Between a piston's hardened 12.64 mm ball and a lapped, tilted iron plate, this shoe slides at about 10 m/s in oil. The plate lies 9 mm from the ball's centre and tilts up to 17.5°, and neighbouring balls come within 23.9 mm of each other. At 250 bar the 17 mm piston presses the shoe squarely onto the plate with 5.95 kN. Oil at cylinder pressure arrives through a 2.5 mm hole in the ball. Behind the ball the piston narrows to a 7.5 mm neck, which meets the ball in a 2 mm radius. A retainer plate with 19.2 mm holes holds the shoe down from 3.5 mm above the sliding face, and the shoe wanders 0.85 mm off the hole's centre. The ball must not pull out during suction. 72,000 are needed a year, nine for each pump.

At 10 m/s the full 5.95 kN can't rest on metal, so the oil has to carry most of it. A 1 mm hole feeds a pocket 11.5 mm across and 0.5 deep in a 23 mm sole. With the pressure falling off across the land, the oil carries 225 mm² of the 238 that the load represents, or 94 %. The remaining 330 N or so presses the land at about 1 MPa. The 23 mm sole leaves 0.9 mm to the next shoe.

I turn it from CuAl10, which slides well on iron and is ductile enough to form. The socket is turned open at 12.7 mm. Once the ball is in, a rim about 1 mm thick is rolled over it, closing to 11.2 mm, with about 0.1 mm of end play. The rim ends 3 mm past the ball's centre, 61.8° from the shoe's axis. At full tilt the neck's radius begins at 61.2°, so the rim just clears it and can't reach further.

The 15.5 mm neck has 1.85 mm all round in the retainer's hole, more than its wander. The flange is 3.5 mm thick, and the sole is lapped.

CAD program (CadQuery, mm):

```python
"""Slipper."""

import math
import cadquery as cq

DRILL_POINT = 0.3  # height of a 118 degree point, in diameters
SLIPPER_H, SLIPPER_D, SLIPPER_FLANGE, SLIPPER_NECK_D, SOCKET_D = 9, 23, 3.5, 15.5, 12.7
SLIPPER_RIM, SLIPPER_POCKET, SLIPPER_WELL_D, SLIPPER_OIL_D = (13.2, 3), (11.5, 0.5), 5, 1


def on_circle(radius, value):
    return math.sqrt(radius ** 2 - value ** 2)


socket, well, flange = SOCKET_D / 2, SLIPPER_WELL_D / 2, SLIPPER_FLANGE - SLIPPER_H
pocket, floor = SLIPPER_POCKET[0] / 2, SLIPPER_POCKET[1] - SLIPPER_H
d, h = SLIPPER_RIM

# From the sole round the rim into the socket
slipper = (
    cq.Workplane("XZ")
    .moveTo(0, floor)
    .lineTo(pocket, floor)
    .lineTo(pocket, -SLIPPER_H)
    .lineTo(SLIPPER_D / 2, -SLIPPER_H)
    .lineTo(SLIPPER_D / 2, flange)
    .lineTo(SLIPPER_NECK_D / 2, flange)
    .lineTo(SLIPPER_NECK_D / 2, 0)
    .lineTo(d / 2, h)
    .lineTo(on_circle(socket, h), h)
    .threePointArc((socket, 0), (well, -on_circle(socket, well)))
    .lineTo(0, -on_circle(socket, well) - DRILL_POINT * SLIPPER_WELL_D)
    .close()
    .revolve(360, (0, 0, 0), (0, 1, 0))
    .cut(cq.Workplane("XY").circle(SLIPPER_OIL_D / 2).extrude(-SLIPPER_H))
)

result = slipper
```
